This is one arm of a quadcopter that folds into a 72 mm cube; the arm forms a side. Datum: middle of its outer face, depths behind it, body toward -x.

- Hinge line: x -30, 6 deep, between ears 32 apart, on two screws with 1.8 shoulders and 1.4 threads. The body's stop face is at x -31.7.
- Hold-open magnet: 7 x 3 x 3.5 with a 5 x 3 stepped face, at x -31.6, 3.6 deep, pulled toward the body with 8 N.
- Motor: 8 x 16 can on the centre, shaft inward, top 3.2 deep; its 54 mm propeller turns 22 deep.
- Catch magnet: 2.5 x 2.5, at x 23.7, face 7.9 deep.
- Wire cover: two 1.4 mm screws at (-25.7, ±11.7), seats 6.1 deep; two 0.8 leads run to the hinge.

Folded, neighbouring arms start 29 to either side, 7.5 deep. Loads: 0.33 N thrust, and a 10 N thumb 58 from the hinge. 400,000 a year.

The thumb sets the strength: 580 N mm must reach a stop only about 4.5 above the hinge line, so about 130 N passes through the knuckle. Thrust is far less. I mould the panel in ABS.

A bevelled frame, 50 square at the face and 57 at its foot, gives 7 of depth from a 1.05 wall. It thickens to 2.5 between knuckle and corners. Lattice bars, 1.8 wide and 1.4 deep, leave the air a way through. A 9.5 wide spine runs from motor to hinge. It deepens and flares where the bending grows, and the wires lie inside it.

The motor sits in a slit sleeve. Five crush ribs at 7.85 grip the 8 mm can, and thrust pushes it onto a shoulder.

The knuckle is 31.6 long, with a flat back as the stop and a T-slot for the magnet. Four pockets core it out. Slides form a 2.1 deep seat for each screw's shoulder, so the screws tighten on the panel and turn in the ears.

The model, in CadQuery:

```python
"""Panel."""

import math
import cadquery as cq

CUBE = 72
WALL = 1
DRAFT = 1
PIN_DRAFT = 0.55
FACE_HALF, FACE_R = 25, 2.5  # flat of each face
RIM_HALF, RIM_R = 28.5, 3  # foot of its bevel
RIM_H, LAND = 7, 1
SKIRT = 1.05  # bevel wall, measured level
NODE = 11.5  # lattice crossings from the middle, both ways
WINDOW_HALF = 2 * NODE
HINGE_X, HINGE_DROP = 30, 6
LEDGE_DROP = 1
BARREL_R = 1.7
KNUCKLE_HALF = 15.8
KNUCKLE_POCKET_X = (-0.7, 1.6)  # from the hinge line
KNUCKLE_RIB = 1
EAR_OUT = 19.5
EAR_R = 2
KNUCKLE_LEAD = 0.4  # chamfers that lead the knuckle between the ears
PIVOT_D = 1.8
PIVOT_THREAD = 5
PIVOT_SEAT = 2.1  # the shoulder is screwed tight on a floor this deep in the knuckle, which leaves the head 0.2 off the ear
PIVOT_PILOT_DEEP = PIVOT_SEAT + PIVOT_THREAD + 0.6
MAGNET_FACE = (5, 3)  # long and high; a pair of magnets holds each panel level
MAGNET_THICK, MAGNET_FLANGE, MAGNET_STEP = 3.5, 7, 0.8  # behind its face the magnet is longer, and lies behind two lips
MAGNET_RISE, MAGNET_SUNK = 2.4, 0.1  # its middle above the hinge line; its face behind the stop, so that the pair never strikes
MAGNET_FOOT, MAGNET_TOP = MAGNET_RISE - MAGNET_FACE[1] / 2, MAGNET_RISE + MAGNET_FACE[1] / 2
GLUE_GAP = 0.06  # a side
WIRE_SLOT = 2.2
BAR, BAR_DEEP = 1.8, 1.4
NODE_R, TIP_R = 2.3, 0.4
SPINE_HALF, SPINE_DEEP = 4.75, 3.4
CHANNEL_HALF, SPINE_FLARE = 3.1, 1.6
GUSSET_DEEP, GUSSET_END = 2.8, 13  # the two outer bars deepen toward the pod
CORNER_WALL, CORNER_FILL = 2.5, 3.5  # the frame from the knuckle to each corner
LABEL_W, LABEL_DEEP, LABEL_END = 6, 0.25, 4
POD_D, POD_LONG = 10.4, 12
MOTOR_SEAT = 3.2  # shoulder below the outer face
POD_BORE = 8.3  # at its mouth
POD_GRIP, GRIP_RIBS, GRIP_RIB_W = 7.85, 5, 0.9  # straight crush ribs grip the 8 mm can
RAMP_X = (-13.5, -23.5)  # the spine deepens between these
STRAP_X, STRAP_Y, STRAP_DROP = -25.7, 11.7, 6.1  # screws of the wire cover
DISC_MAGNET = (2.5, 2.5)
CATCH_X, CATCH_D = 23.7, 4.1
MOTOR_D = 8
RIB = 2.2
POST_TIP = 28
PILOT = 1.12
BOSS_D = 3.2


def tapered(*rows):
    """A solid through rounded squares (z, half width, corner radius)."""
    sections = [
        cq.Sketch().rect(2 * half, 2 * half).vertices().fillet(radius).moved(cq.Location(cq.Vector(0, 0, z)))
        for z, half, radius in rows
    ]
    return cq.Workplane("XY").placeSketch(*sections).loft(ruled=True)


def slab(xs, ys, zs, draft=0):
    """A block that narrows by its draft from the first height to the second."""
    length, width = abs(xs[1] - xs[0]), abs(ys[1] - ys[0])
    less = 2 * abs(zs[1] - zs[0]) * math.tan(math.radians(draft))
    return (
        cq.Workplane("XY", origin=(sum(xs) / 2, sum(ys) / 2, zs[0]))
        .rect(length, width)
        .workplane(offset=zs[1] - zs[0])
        .rect(length - less, width - less)
        .loft(ruled=True)
    )


def pegs(places, d, zs, draft=0):
    """Round bosses or core pins, d across at the first height and narrowing to the second."""
    high = abs(zs[1] - zs[0])
    radii = [d / 2, d / 2 - high * math.tan(math.radians(draft))][::1 if zs[1] > zs[0] else -1]
    if draft:
        peg = cq.Solid.makeCone(*radii, high)
    else:
        peg = cq.Solid.makeCylinder(d / 2, high)
    placed = [peg.moved(cq.Location(cq.Vector(x, y, min(zs)))) for x, y in places]
    return cq.Workplane(obj=cq.Compound.makeCompound(placed))


def both(half):
    return -half, half


def lattice_cells(bar):
    """The twelve openings between two diagonals and a diamond of bars."""
    return (
        cq.Sketch()
        .rect(2 * WINDOW_HALF, 2 * WINDOW_HALF)
        .push([(0, -WINDOW_HALF), (0, 0), (0, WINDOW_HALF)])
        .rect(6 * WINDOW_HALF, bar, angle=45, mode="s")
        .reset()
        .push([(0, -WINDOW_HALF), (0, 0), (0, WINDOW_HALF)])
        .rect(6 * WINDOW_HALF, bar, angle=-45, mode="s")
        .reset()
    )


def at_node(corner):
    middle = corner.Center()
    return math.hypot(abs(middle.x) - NODE, abs(middle.y) - NODE) < RIB


def at_tip(corner):
    middle = corner.Center()
    return not at_node(corner) and math.hypot(middle.x, middle.y) > POD_D / 2 + 1


def panel_room(more=0):
    """The inside of a panel's bevelled frame."""
    slope = (RIM_HALF - FACE_HALF) / (RIM_H - LAND)
    return tapered((-RIM_H - 1, RIM_HALF - SKIRT + more, RIM_R - WALL), (LAND - RIM_H, RIM_HALF - SKIRT + more, RIM_R - WALL),
                   (more - BAR_DEEP, FACE_HALF + (BAR_DEEP - more) * slope - SKIRT + more, FACE_R - WALL))


def spine_walls():
    """The two sides of the wire channel, which deepen and flare toward the hinge."""
    root = SKIRT - RIM_HALF - 0.3
    walls = (
        cq.Workplane("XY", origin=(0, 0, -BAR_DEEP))
        .polyline([(root, CHANNEL_HALF), (1, CHANNEL_HALF), (1, SPINE_HALF), (-WINDOW_HALF, SPINE_HALF), (root, SPINE_HALF + SPINE_FLARE)])
        .close()
        .extrude(BAR_DEEP - STRAP_DROP, taper=0.6)
        .mirror("XZ", union=True)
    )
    ramp = (
        cq.Workplane("XZ")
        .polyline([(RAMP_X[1], -STRAP_DROP), (RAMP_X[1], -RIM_H), (2, -RIM_H), (2, -SPINE_DEEP), (RAMP_X[0], -SPINE_DEEP)])
        .close()
        .extrude(RIM_HALF, both=True)
    )
    return walls.cut(ramp)


def corner_walls():
    """Stouter walls carry the side rims to the knuckle"""
    face, end = CORNER_WALL - RIM_HALF, RIM_HALF - SKIRT + 0.3
    return (
        cq.Workplane("XY")
        .polyline([(-HINGE_X, STRAP_Y), (face, STRAP_Y), (face, end - CORNER_FILL / 2), (face + CORNER_FILL, end), (face + CORNER_FILL, HINGE_X), (-HINGE_X, HINGE_X)])
        .close()
        .extrude(-RIM_H - 1, taper=0.6)
        .mirror("XZ", union=True)
    )


def magnet_slot(foot):
    """The T-slot that a hinge magnet slides up into: its stop face on x = 0, the magnet toward +x, the hinge line on z = 0."""
    lips = MAGNET_SUNK + MAGNET_STEP - 0.02
    mouth = slab((-2, lips + 1), both(MAGNET_FACE[0] / 2 + 2 * GLUE_GAP), (foot, MAGNET_TOP), PIN_DRAFT)
    return mouth.union(slab((lips - GLUE_GAP, MAGNET_SUNK + MAGNET_THICK + 2 * GLUE_GAP), both(MAGNET_FLANGE / 2 + 2 * GLUE_GAP), (foot, MAGNET_TOP), PIN_DRAFT))


def knuckle_seat():
    """The magnet's slot in the back of the knuckle, and the notch under it for the wire cover's prongs."""
    slot = magnet_slot(-2).translate((-HINGE_X - BARREL_R, 0, -HINGE_DROP))
    return slot.union(slab((-HINGE_X, RAMP_X[1]), both(MAGNET_FLANGE / 2 + GLUE_GAP), (-RIM_H - 1, -STRAP_DROP)))


def pivot_pin(side):
    """What a slide forms in one end of the knuckle: a lead-in, the seat of the screw's shoulder, and its pilot."""
    seat = PIVOT_D / 2 + 0.02
    return (
        cq.Workplane("XY", origin=(-HINGE_X, 0, -HINGE_DROP))
        .polyline([(side * r, side * (KNUCKLE_HALF - deep)) for r, deep in (
            (0, 0), (seat + 0.2, 0), (seat, 0.2), (seat, PIVOT_SEAT), (PILOT / 2, PIVOT_SEAT), (PILOT / 2, PIVOT_PILOT_DEEP), (0, PIVOT_PILOT_DEEP))])
        .close()
        .revolve(360, (0, 0, 0), (0, 1, 0))
    )


hinge, top = -HINGE_X, -LEDGE_DROP
back, inner = hinge - BARREL_R, SKIRT - RIM_HALF
magnet_top, magnet_foot = MAGNET_TOP - HINGE_DROP, MAGNET_FOOT - HINGE_DROP
frame = tapered((-RIM_H, RIM_HALF, RIM_R), (LAND - RIM_H, RIM_HALF, RIM_R), (0, FACE_HALF, FACE_R))
straps = [(STRAP_X, y) for y in both(STRAP_Y)]

# knuckle: a barrel with a flat back, which is the stop in flight
knuckle = (
    cq.Workplane("XZ")
    .moveTo(hinge, -HINGE_DROP)
    .circle(BARREL_R)
    .extrude(KNUCKLE_HALF, both=True)
    .polyline([(back, -HINGE_DROP), (hinge, -RIM_H), (-FACE_HALF, -RIM_H), (-FACE_HALF, top), (back + 0.05, top)])
    .close()
    .extrude(KNUCKLE_HALF, both=True)
)
leads = (
    cq.Workplane("XY", origin=(0, 0, top))
    .pushPoints([(back, y) for y in both(KNUCKLE_HALF)])
    .polygon(4, 2 * KNUCKLE_LEAD)
    .extrude(-RIM_H)
)
panel = frame.union(knuckle).cut(leads).cut(panel_room())
panel = panel.cut(slab((inner, -WINDOW_HALF), both(STRAP_Y + 0.5), (-RIM_H, top - WALL), 0.6))
panel = panel.union(slab((inner - 0.3, back + MAGNET_THICK + 0.2 + WALL), both(SPINE_HALF - 0.1), (top - 0.5, -STRAP_DROP), 0.6))  # behind the magnet
panel = panel.union(frame.intersect(corner_walls()))
panel = panel.cut(slab((inner, -WINDOW_HALF), both(STRAP_Y + 2), (-RIM_H - 1, -STRAP_DROP), 0.6))  # room for the wire cover's strap
for side in (1, -1):  # the frame steps back round the body's ears
    panel = panel.cut(slab((hinge, hinge + EAR_R + 0.3), (side * KNUCKLE_HALF, side * (EAR_OUT + 0.3)), (-RIM_H, 0)))

# lattice, with the spine and the pod's crown left standing
cells = (
    lattice_cells(BAR)
    .push([(-FACE_HALF / 2, 0)])
    .rect(FACE_HALF, 2 * SPINE_HALF, mode="s")
    .reset()
    .circle(POD_D / 2, mode="s")
)
windows = (
    cq.Workplane("XY")
    .placeSketch(cells)
    .extrude(-BAR_DEEP)
    .edges("|Z")
    .filter(at_tip)
    .fillet(TIP_R)
    .edges("|Z")
    .filter(at_node)
    .fillet(NODE_R)
)
panel = panel.cut(windows)
label = (  # label recess
    cq.Workplane("XY", origin=((LABEL_END - WINDOW_HALF) / 2, 0, 0))
    .rect(LABEL_END + WINDOW_HALF, LABEL_W)
    .extrude(-LABEL_DEEP)
    .edges("|Z and >X")
    .fillet(LABEL_W / 2 - 0.3)
)
panel = panel.cut(label)
panel = panel.cut(pegs([(x, y) for x in both(NODE) for y in both(NODE)], 1.1, (0, -0.2)))  # dimples at the crossings

panel = panel.union(spine_walls())

gusset = (
    cq.Workplane("XZ")
    .polyline([(0, -BAR_DEEP), (0, -GUSSET_DEEP), (POD_D / 2, -GUSSET_DEEP), (GUSSET_END, -BAR_DEEP)])
    .close()
    .extrude(BAR / 2 - 0.1, both=True)
)
for slant in both(45):
    panel = panel.union(gusset.rotate((0, 0, 0), (0, 0, 1), slant))

# motor pod: a slit sleeve with a shoulder, gripping ribs and a lead-in
panel = panel.union(pegs([(0, 0)], POD_D, (-BAR_DEEP, -POD_LONG), DRAFT))
panel = panel.cut(pegs([(0, 0)], POD_BORE, (-POD_LONG, -MOTOR_SEAT), PIN_DRAFT))
grip = slab((POD_GRIP / 2 - 0.1, POD_BORE / 2 + 0.2), both(GRIP_RIB_W / 2), (-MOTOR_SEAT, -POD_LONG), PIN_DRAFT)
for i in range(GRIP_RIBS):
    panel = panel.union(grip.rotate((0, 0, 0), (0, 0, 1), i * 360 / GRIP_RIBS))
panel = panel.cut(pegs([(0, 0)], POD_GRIP, (-POD_LONG, -MOTOR_SEAT)))
panel = panel.cut(pegs([(0, 0)], MOTOR_D + 0.5, (-POD_LONG, 0.4 - POD_LONG), 45))
panel = panel.cut(pegs([(0, 0)], MOTOR_D - 1.4, (-MOTOR_SEAT, -BAR_DEEP)))
panel = panel.cut(slab((-POD_D / 2 - 1, 0), both(WIRE_SLOT / 2 + 0.15), (-POD_LONG, -BAR_DEEP), 0.6))

# bosses for the wire cover and for the catch magnet
panel = panel.union(pegs(straps, BOSS_D + 0.3, (top - 0.2, -STRAP_DROP), DRAFT))
panel = panel.cut(pegs(straps, PILOT, (-STRAP_DROP, top - WALL), PIN_DRAFT))
catch_end = POST_TIP + 0.1 - CUBE / 2
panel = panel.union(pegs([(CATCH_X, 0)], CATCH_D, (-BAR_DEEP, catch_end + 0.1), 0.6))
panel = panel.cut(pegs([(CATCH_X, 0)], DISC_MAGNET[0] + 2 * GLUE_GAP, (catch_end, catch_end + DISC_MAGNET[1]), PIN_DRAFT))
panel = panel.cut(pegs([(CATCH_X, 0)], DISC_MAGNET[0] - 0.7, (catch_end, -BAR_DEEP), 0.6))

# four pockets in the knuckle: shallow over the magnet and the pivot screws
pitch = (2 * KNUCKLE_HALF - KNUCKLE_RIB) / 4
across = [hinge + x for x in KNUCKLE_POCKET_X]
for side in (1, -1):
    panel = panel.cut(slab(across, (side * KNUCKLE_RIB / 2, side * (pitch - KNUCKLE_RIB / 2)), (top, magnet_top + 0.7)))
    panel = panel.cut(slab(across, (side * (MAGNET_FLANGE / 2 + WALL + 0.1), side * (pitch - KNUCKLE_RIB / 2)), (top, 0.4 - HINGE_DROP), 0.6))
    panel = panel.cut(slab(across, (side * (pitch + KNUCKLE_RIB / 2), side * (KNUCKLE_HALF - KNUCKLE_RIB)), (top, 1.6 - HINGE_DROP), 0.6))
    panel = panel.cut(pivot_pin(side))
panel = panel.cut(knuckle_seat())
panel = panel.cut(slab((hinge, RAMP_X[1]), both(WIRE_SLOT / 2), (-RIM_H - 1, magnet_foot)))

result = panel
```
